- Anchor for the screw that tensions a crawler's rubber track.
- Datum: the idler's axle in its normal place, on the frame's outer face.
- The axle's foot is 12 mm across. It must be pushed up to 1.5 mm forward and let back by 3.5 mm.
- An M3 x 30 hexagon screw pushes it, on an axis 4 mm off the face. A 2.4 mm thick nut locks the screw.
- The frame offers two M2.5 threads, 31 mm behind the axle and 5.5 mm above and below its centre.
- When the robot reverses, the track can press the idler back with 120 N.
- Dust; adjusted with a small spanner between hires. 300 a year.

All this block does is hold one thread at the right height. A milled piece of 6061, 6 x 17 x 8 mm, is enough.

The M3 thread runs through the 6 mm thickness, which is twelve turns, and lies 4 mm above the foot. With the axle in its normal place the screw's head stands 2 mm behind the block. It can still advance the needed 1.5 mm before it touches.

The two fixing holes are 2.9 mm, one on each side of the screw and 11 mm apart. Between each of them and the M3 thread remain about 2.5 mm of metal.

The 120 N push acts 4 mm above the frame and tries to tip the block over its edge, 3 mm from the screws. Each M2.5 then pulls with 120 x 4 / 3 / 2 = 80 N, a light load for it. The upright edges are rounded by 1 mm.

The part in FreeCAD (millimetres):

```python
"""Jack block. The origin is the middle of its foot, on the frame's outer face and 31 mm behind the axle; x points to the rear, and z away from the frame."""

import FreeCAD as App
import Part
from FreeCAD import Vector

SIDES = (-1, 1)
AFT = Vector(1, 0, 0)
CLEARANCE = {1.6: 1.8, 2: 2.2, 2.5: 2.9, 3: 3.4, 4: 4.5}
FRAME_Y, FRAME_T = 43, 5
FRAME_OUT = FRAME_Y + FRAME_T
JACK_Y = 52
JACK_BLOCK = (6, 17, 8)
JACK_HOLES = 11

w, length, h = JACK_BLOCK
block = Part.makeBox(w, length, h, Vector(-w / 2, -length / 2, 0))
block = block.makeFillet(1, [e for e in block.Edges if e.BoundBox.ZLength > h / 2])

bores = [Part.makeCylinder(CLEARANCE[2.5] / 2, h, Vector(0, s * JACK_HOLES / 2, 0)) for s in SIDES]
bores.append(Part.makeCylinder(3 / 2, w, Vector(-w / 2, 0, JACK_Y - FRAME_OUT), AFT))

result = block.cut(bores)
Part.show(result)
```
